- Closes the top of a gear shaper's hollow cutter spindle, and guides the valve rod that passes down into it.
- Datum: the spindle's top face. The spindle's bore is 44 mm, and is free down to drain ports 264 mm below.
- The rod is 20 mm, hardened and ground, and is sealed by an O-ring of 3 mm cord.
- After this part is in, an M65 x 2 lock nut has to pass over it onto the spindle.
- Spindle and rod stroke together; between them there are only a few millimetres of travel. The spindle turns round the rod at up to 37.5 rpm.
- Worst stroking: 800 a minute of 26 mm, so (2π x 800 / 60)² x 0.013 m = 91 m/s².
- Drain oil below, almost without pressure, must not climb into the linkage above.
- Yearly need: 24.

The rod turns and slides in this part, so it is a plain bearing as well as a plug. Bronze CuSn12 suits a hardened rod. The bore is 20.05 mm, and with its flange the bush is 45 mm long, more than twice the rod's diameter, which keeps the rod in line with the valve.

The body is 44.05 mm, a press fit in the 44 mm bore, and reaches 40 mm down, far above the drain ports. The fit has little to hold: 0.5 kg x 91 m/s² = 46 N. A 52 x 5 mm flange sets the depth, and is small enough for the M65 nut to pass.

The O-ring's groove is 24.8 mm across and 4.15 mm wide, centred 4 mm below the spindle's face. It is 2.4 mm deep round the rod, so the 3 mm cord is squeezed by 0.6 mm.

Bore, groove and seat are turned in one chucking, because any offset between them would push the rod sideways.

CAD program (build123d, mm):

```python
"""Rod bush."""

from build123d import *

Z = Vector(0, 0, 1)
HERE = Location()
CUT = Mode.SUBTRACT
EDGE = 1  # the chamfer on turned corners
GLAND_SIZE = {2: (1.6, 2.65), 3: (2.4, 4.15)}  # an O-ring's groove by its cord: depth, width
ROD_D = 20
DRAIN_BORE = 44


def middle(span):
    return (span[0] + span[1]) / 2


def size(span):
    return span[1] - span[0]


def about(centre, width):
    return centre - width / 2, centre + width / 2


def spot(place, *point):
    """Where a point of a placed piece lies in the machine."""
    return (place * Pos(*(point or (0, 0, 0)))).position


def heading(place, way=Z):
    return spot(place, *way) - spot(place)


def outline(plane, points):
    """A closed sketch through (u, v), or (u, v, radius) at a round corner."""
    with BuildSketch(plane) as sketch:
        Polygon(*[tuple(p)[:2] for p in points], align=None)
        for u, v, r in (p for p in points if isinstance(p, tuple) and len(p) == 3 and p[2]):
            fillet(sketch.vertices().sort_by_distance((u, v, 0))[0], r)
    return sketch.sketch


def rod(d, span, *places, mode=Mode.ADD):
    """A cylinder along z of each place."""
    with Locations(*[p * Pos(0, 0, middle(span)) for p in places or [HERE]]):
        Cylinder(d / 2, abs(size(span)), mode=mode)


def bore(d, span, *places):
    rod(d, span, *places, mode=CUT)


def turned(profile, at=HERE, mode=Mode.ADD, arc=360):
    """A closed profile of (diameter, z), turned about z."""
    section = outline(Plane(at * Plane.XZ.location), [(p[0] / 2, *p[1:]) for p in profile])
    revolve(section, Axis(spot(at), heading(at)), arc, mode=mode)


def lathed(start, outside, inside=0, edge=EDGE, at=HERE):
    """A turned piece from z = start; outside and inside are steps of (diameter, up to z), or inside is one bore. Its corners are chamfered."""
    def stairs(steps):
        return [Vector(d / 2, z) for (d, end), (_, begin) in zip(steps, [(0, start), *steps]) for z in (begin, end)]

    corners = stairs(outside) + stairs(inside if isinstance(inside, list) else [(inside, outside[-1][1])])[::-1]
    profile = []
    for k, p in enumerate(corners):
        back, on = corners[k - 1] - p, corners[(k + 1) % len(corners)] - p
        stands_out = p.X > 0 and on.cross(back).Z > 0 and min(back.length, on.length) > 2 * edge
        profile += [p + back.normalized() * edge, p + on.normalized() * edge] if stands_out else [p]
    turned([(2 * p.X, p.Y) for p in profile], at)


depth, width = GLAND_SIZE[3]
with BuildPart() as bush:
    lathed(-40, [(DRAIN_BORE + 0.05, 0), (52, 5)], ROD_D + 0.05)
    bore(ROD_D + 2 * depth, about(-4, width))

result = bush.part
```
